First reduction wheel of a miniature gear train. It is driven by a brass motor pinion with 7 teeth, module 0.3, profile shift +0.5, on an axis 5.7 mm away. The reduction wanted is 4.43:1.

Datum is the plane on which the gear rests, z up. The motor pinion's teeth cover z -0.3 to 1.0. The deck lies at z -0.15, and another wheel passes overhead at z 0.95; keep at least 0.3 mm from it. Side walls stand 5.05 mm from the axis.

The wheel is fixed to an 8-tooth bronze pinion. Its end is turned down to 2.52 mm, so that only the tooth tips touch your hole, and it enters from above. Its shoulder will be set to your upper face, and its lower end can be spread over.

At stall the wheel carries 16 mN m, with 3.5 N on the teeth. It runs greased at up to 4,500 rpm. Output: 100,000 a year.

The reduction fixes 31 teeth. With a shift of -0.5 to match the pinion, the wheel is 9.6 mm over the tips and clears the walls by 0.25 mm.

Load is light and height is scarce, so the face is only 0.5 mm. At stall the flanks see about 670 MPa, which hard phosphor bronze takes, perhaps bedding in a little. Steel would add hardening for no need.

A flat disc this thin is blanked from strip, reamed and hobbed, with no turning.

The 2.5 mm hole is 0.02 mm under the stub, whose tooth tips bite like a knurl. A 0.1 mm lead-in on the upper face starts the press. The 0.4 mm of grip left is too short to trust alone, so the plain lower face is left for the pinion's spread end.

The teeth are thinned by 0.03 mm. Lash this far from the output is divided by the later meshes.

The part in build123d (millimetres):

```python
"""Bottom wheel. Its lower face is at z = 0 here, 0.1 mm above the brief's datum: the gear rests on the pinion's end, which stands out below."""

import math
from build123d import *

MODULE = 0.3  # the finest hob, so the first meshes have it too
PRESSURE_ANGLE = 20
SHIFT = 0.5  # plus on the pinions, minus on the wheels
BACKLASH = 0.01  # off the teeth of the pinions and of the output wheel
WHEEL_BACKLASH = 0.03  # off the teeth of the first three wheels, whose lash hardly reaches the output
WHEEL_TEETH = 31
BOTTOM_FACE = 0.5
BOTTOM_HOLE = 2.5  # reamed; the stub's teeth grip it like a knurl
BREAK = 0.1  # chamfer on small turned edges; a stub stands out of its wheel by as much
UP = (Align.CENTER, Align.CENTER, Align.MIN)
DOWN = (Align.CENTER, Align.CENTER, Align.MAX)


def polar(radius, angle):
    return radius * math.cos(math.radians(angle)), radius * math.sin(math.radians(angle))


def wheel_d(teeth):
    return MODULE * (teeth + 2 - 2 * SHIFT)


def tooth_gaps(teeth, shift, tip_d, backlash=BACKLASH):
    """The gaps of an involute gear that has a tooth on +X."""
    pitch_r = MODULE * teeth / 2
    alpha = math.radians(PRESSURE_ANGLE)
    base_r = pitch_r * math.cos(alpha)
    root_r = pitch_r - MODULE * (1.25 - shift)
    half_tooth = (math.pi / 2 + 2 * shift * math.tan(alpha) - backlash / MODULE) / teeth

    def flank(r):
        roll = math.acos(min(1, base_r / r))
        return polar(r, math.degrees(math.pi / teeth - half_tooth - (math.tan(alpha) - alpha) + (math.tan(roll) - roll)))

    foot_r, end_r = root_r + 0.45 * MODULE, tip_d / 2 + BACKLASH
    upper = [flank(foot_r + (end_r - foot_r) * k / 5) for k in range(6)]
    lower = [(x, -y) for x, y in upper]
    with BuildSketch() as gap:
        with BuildLine():
            Spline(*upper)
            Polyline(upper[-1], (end_r + MODULE, 0), lower[-1])
            Spline(*lower)
            if shift > 0:
                # The hob leaves a pinion's root deep at its sides, where the wheel's tips pass
                foot_x, foot_y = upper[0]
                corner_x = root_r - (foot_x - root_r) / 6
                Bezier(upper[0], (corner_x, foot_y), (corner_x, -foot_y), lower[0], weights=[1, 2, 2, 1])
            else:
                ThreePointArc(upper[0], (root_r, 0), lower[0])
        make_face()
    with BuildSketch() as gaps:
        with PolarLocations(0, teeth, start_angle=180 / teeth):
            add(gap.sketch)
    return gaps.sketch


teeth = WHEEL_TEETH
face = BOTTOM_FACE
hole = Circle(BOTTOM_HOLE / 2)
sink = BOTTOM_HOLE + 2 * BREAK
backlash = WHEEL_BACKLASH

tip_d = wheel_d(teeth)
with BuildPart() as gear:
    Cylinder(tip_d / 2, face, align=UP)
    extrude(tooth_gaps(teeth, -SHIFT, tip_d, backlash), face, dir=(0, 0, 1), mode=Mode.SUBTRACT)
    extrude(hole, face, dir=(0, 0, 1), mode=Mode.SUBTRACT)
    with Locations((0, 0, face)):
        Cone(0, sink / 2, sink / 2, align=DOWN, mode=Mode.SUBTRACT)

result = gear.part
```
